A commutator body of moulded phenolic has to sit on a motor shaft for life without creeping loose. Design the lining of its bore, 12,000 a year. The shaft's seat is ground to 22.05 mm and is 36 mm long. The commutator is pushed on from the rear, along a 21.8 mm land and up a 2 mm taper. At the front end of the seat the shaft grows to 22.8 mm within 1 mm. The phenolic is moulded round your part, 36 mm long, and the copper bars' feet reach in to radius 22.6 mm. Leave at least 8 mm of phenolic under them. In service the torque is small: brush friction of about 0.04 N m and the commutator's own inertia. The joint runs at over 100 °C.

A phenolic bore pressed on the shaft would relax when hot. A steel ring keeps its grip, so the press fit is steel on steel.

The bore is 22 mm on a 22.05 mm seat. That stretch, 0.23 %, is more than mild steel bears elastically, so the ring yields slightly and holds at its yield stress. This gives about 235 x 1.5/11 = 32 MPa on the shaft, or several kilonewtons of grip, far beyond what brush friction asks.

The outside is 25 mm. The 1.5 mm wall leaves 10 mm of phenolic under the bars' feet. The outside is knurled, so the phenolic can neither turn nor slide on it.

The ring is bored, knurled and parted off from tube, 36 mm long. The leading end opens to 23 mm over 1 mm. This guides it up the taper.

The part in CadQuery (millimetres):

```python
"""Commutator bush. The leading end is at z = 0; the knurl on the outside is drawn smooth."""

import cadquery as cq

CHAMFER = 0.5
COMMUTATOR_BORE = 22
COMMUTATOR_HUB_L = 36
BUSH_D = 25

bore = COMMUTATOR_BORE
diameter = BUSH_D
length = COMMUTATOR_HUB_L

ring = (
    cq.Workplane("XZ")
    .polyline([
        (bore / 2 + CHAMFER, 0),
        (diameter / 2, 0),
        (diameter / 2, -length),
        (bore / 2, -length),
        (bore / 2, -2 * CHAMFER),
    ])
    .close()
    .revolve(360, (0, 0, 0), (0, 1, 0))
)

result = ring
```
